In a drone's peristaltic pump three rollers press a hose against a round wall, and this piece provides that wall. From the motor's axis and the panel's face, the rollers sweep a radius of 36.9 mm and their rotor fills the depth from 5 to 37 mm; the hose, 17 mm outside and 12 mm bore, lies 21 mm off the panel, wraps half a turn and leaves downward in two legs 65 mm apart. In each leg a union's barb, 13.2 mm across, stands 48 mm below the axis, and a clamp sits round the hose from 53 mm down. The panel has M4 threads at 33.5 mm to each side and 33.5 mm up, and at 47.5 mm to each side and 36 mm down, for screws that also hold a flat cover, whose two tongues, 16 mm wide and 3 mm thick, reach 8.8 mm in toward the panel, onto the hose's legs, 50 mm below the axis; the motor's 22 mm boss stands 2 mm proud, among four screw heads 7.6 mm across on a 28 mm square. Peak torque is 5 N m at up to 600 rpm, outdoors, for 16,000 pumps a year.

The gap between roller and wall decides whether the pump seals. The hose's two walls make 5 mm. A track of 41 mm mean radius leaves 4.1 mm, which squeezes them by about 18%: enough to close the bore without crushing the hose.

Glass-filled nylon is stiff enough to hold that gap and stands the splashes. Injection moulding needs draft, but each degree would alter the squeeze along the roller, so the track has only 0.6°, or 0.36 mm over its depth. The outside leans the same way, so the wall stays 4 mm thick from floor to rim.

The housing is 38 mm deep with a 4 mm floor, so the rotor has 1 mm at each end. Holes in the floor clear the motor's boss and screw heads.

Two notches let the hose out. They are open to the rim, so the hose drops in with the rotor, and the cover's tongues close them over it. At mid-hose they are about 0.5 mm narrower than it, to stop it creeping through; so slight a pinch on a soft hose wouldn't do alone, but the union's barb is caught inside the wall and the clamp outside it. Four 10 mm bosses take the long screws, so cover, housing and panel clamp together.

The part in build123d (millimetres):

```python
"""Pump housing. The rollers squeeze the hose against its round wall."""

import math
from build123d import *

SIDES = (1, -1)
DRAFT = 1.0
BORE_DRAFT = 0.6
CLEAR = {3: 3.4, 4: 4.5, 5: 5.5, 6: 6.6, 8: 8.4}
TRACK_R = 41
PUMP_DEPTH = 38
PUMP_FLOOR = 4
PUMP_END = 52
HOSE_D = 17
HOSE_R = TRACK_R - HOSE_D / 2
HOSE_Z = (PUMP_FLOOR + PUMP_DEPTH) / 2
PUMP_SCREWS = [(a * x, y) for a in SIDES for x, y in ((33.5, 33.5), (47.5, -36))]
GEAR_SCREWS = [(a * 14, b * 14) for a in SIDES for b in SIDES]
CUT = Mode.SUBTRACT


def tan(degrees):
    return math.tan(math.radians(degrees))


def mirrored(half):
    """The corners of an outline that is symmetric about its second axis."""
    return [*half, *((-u, *rest) for u, *rest in reversed(half) if u)]


def outline(corners, inset=0):
    """A face inside the corners (u, v) or (u, v, radius), with its rim moved in by inset."""
    spots = [Vector(*c[:2]) for c in corners]
    inset *= math.copysign(1, sum(a.cross(b).Z for a, b in zip(spots, spots[1:] + spots[:1])))
    bends = []
    for k, corner in enumerate(corners):
        come, go = (spots[k] - spots[k - 1]).normalized(), (spots[(k + 1) % len(spots)] - spots[k]).normalized()
        turn = math.atan2(come.cross(go).Z, come.dot(go))
        left = Vector(0, 0, 1).cross(come + go).normalized()
        tip = spots[k] + left * (inset / math.cos(turn / 2))
        radius = max(corner[2] - math.copysign(1, turn) * inset, 0.3) if any(corner[2:]) else 0
        reach = radius * abs(math.tan(turn / 2))
        bends.append((tip - come * reach, tip + left * math.copysign(radius / math.cos(turn / 2) - radius, turn), tip + go * reach))
    edges = []
    for bend, after in zip(bends, bends[1:] + bends[:1]):
        if (bend[2] - bend[0]).length > 1e-6:
            edges.append(Edge.make_three_point_arc(*bend))
        if (after[0] - bend[2]).length > 1e-6:
            edges.append(Edge.make_line(bend[2], after[0]))
    return Face(Wire(edges))


def pad(corners, start, end, draft=0, at=Plane.XY, inset=0, mode=Mode.ADD):
    """Extrudes an outline from start to end along the plane's normal; with draft it narrows on the way."""
    first = at.offset(start) * outline(corners, inset)
    if draft:
        return loft([first, at.offset(end) * outline(corners, inset + abs(end - start) * tan(draft))], ruled=True, mode=mode)
    return extrude(first, end - start, at.z_dir, mode=mode)


def post(d, start, end, draft=0, spots=((0, 0),), at=Plane.XY, mode=Mode.ADD):
    """Round bosses or holes, d across at start."""
    side = [(0, start), (d / 2, start), (d / 2 - abs(end - start) * tan(draft), end), (0, end)]
    one = Solid.revolve(Plane.XZ * outline(side), 360, Axis.Z)
    add([at.location * Pos(*spot) * one for spot in spots], mode=mode)


CHAMBER = mirrored([(TRACK_R, 4 - PUMP_END, 1), (TRACK_R, TRACK_R, TRACK_R - 0.05)])


def hose_notch(side):
    r = HOSE_D / 2 - 0.2
    return [(side * HOSE_R + u, *rest) for u, *rest in mirrored([(r - 0.2, HOSE_Z - r, r - 0.3), (r + 0.3, PUMP_DEPTH)])]


with BuildPart() as housing:
    pad(CHAMBER, PUMP_DEPTH, 0, BORE_DRAFT, inset=-4.2)
    post(10, PUMP_DEPTH, 0, BORE_DRAFT, PUMP_SCREWS)
    pad(CHAMBER, PUMP_FLOOR, PUMP_DEPTH, -BORE_DRAFT, inset=0.2, mode=CUT)
    post(CLEAR[4] - 0.2, 0, PUMP_DEPTH, -BORE_DRAFT, PUMP_SCREWS, mode=CUT)
    post(22.1, 0, PUMP_FLOOR, -DRAFT, mode=CUT)
    post(8.5, 0, PUMP_FLOOR, -DRAFT, GEAR_SCREWS, mode=CUT)
    for side in SIDES:
        pad(hose_notch(side), PUMP_END - 6, PUMP_END + 1, at=Plane.XZ, mode=CUT)

result = housing.part
```
